At each end of its travel a robot's upper arm runs against a fixed lug. This part cushions the contact; the arm carries one for each direction.

- It sits on a flat flank of the arm, over an M5 tapped hole 13 mm deep. The hole is 139.5 mm from the joint's axis.
- At contact, the fixed lug's flank stands 20 mm from the arm's flank.
- The fixed flank is 25 mm wide, with 4 mm of rounding at both edges, and centred on the hole's radius. Along the joint's axis it covers the hole and ends 11 mm beyond it. On the other side the arm's flank ends 14 mm from the hole.
- The drive can press with 480 N m at the joint. Metal must not touch metal.
- Indoor use, with some oil. It must be replaceable with hand tools.
- 800 a year.

The drive's peak gives 480 / 0.1395 = 3,440 N on the pad. I choose polyurethane of 95 Shore A: elastic, tough and resistant to oil.

The block is 20 mm thick, which fills the gap, and 24 x 28 mm in plan. The flat part of the fixed flank bears on 17 x 25 mm of it. Less the screw's 11 mm recess, that is about 330 mm², so the pressure is 10 MPa.

One M5 screw holds it. The recess is 16 mm deep and leaves a 4 mm floor under the washer. A 5 mm head on a 1 mm washer then lies 10 mm below the face, so the pad can give by half its thickness before the lug meets steel.

The blocks are milled from sheet, with 2 mm corners. A mould would be slow to pay back on so plain a shape.

The model, in FreeCAD:

```python
"""J2 stop buffer."""

import FreeCAD as App
import Part
from FreeCAD import Vector

CLEAR = {3: 3.4, 4: 4.5, 5: 5.5, 6: 6.6}
J2_BUFFER, BUFFER_SINK = (24, 28, 20), (11, 16)     # polyurethane: width, length, thickness; the room for its screw

width, length, thickness = J2_BUFFER
sink_d, sink_depth = BUFFER_SINK
floor = thickness - sink_depth

pad = Part.makeBox(width, length, thickness, Vector(-width / 2, -length / 2, 0))
pad = pad.makeFillet(2, [e for e in pad.Edges if e.BoundBox.ZLength > thickness / 2])

sink_hole = Part.makeCylinder(sink_d / 2, sink_depth, Vector(0, 0, floor))
screw_hole = Part.makeCylinder(CLEAR[5] / 2, thickness)
pad = pad.cut(sink_hole).cut(screw_hole)

result = pad
Part.show(result)
```
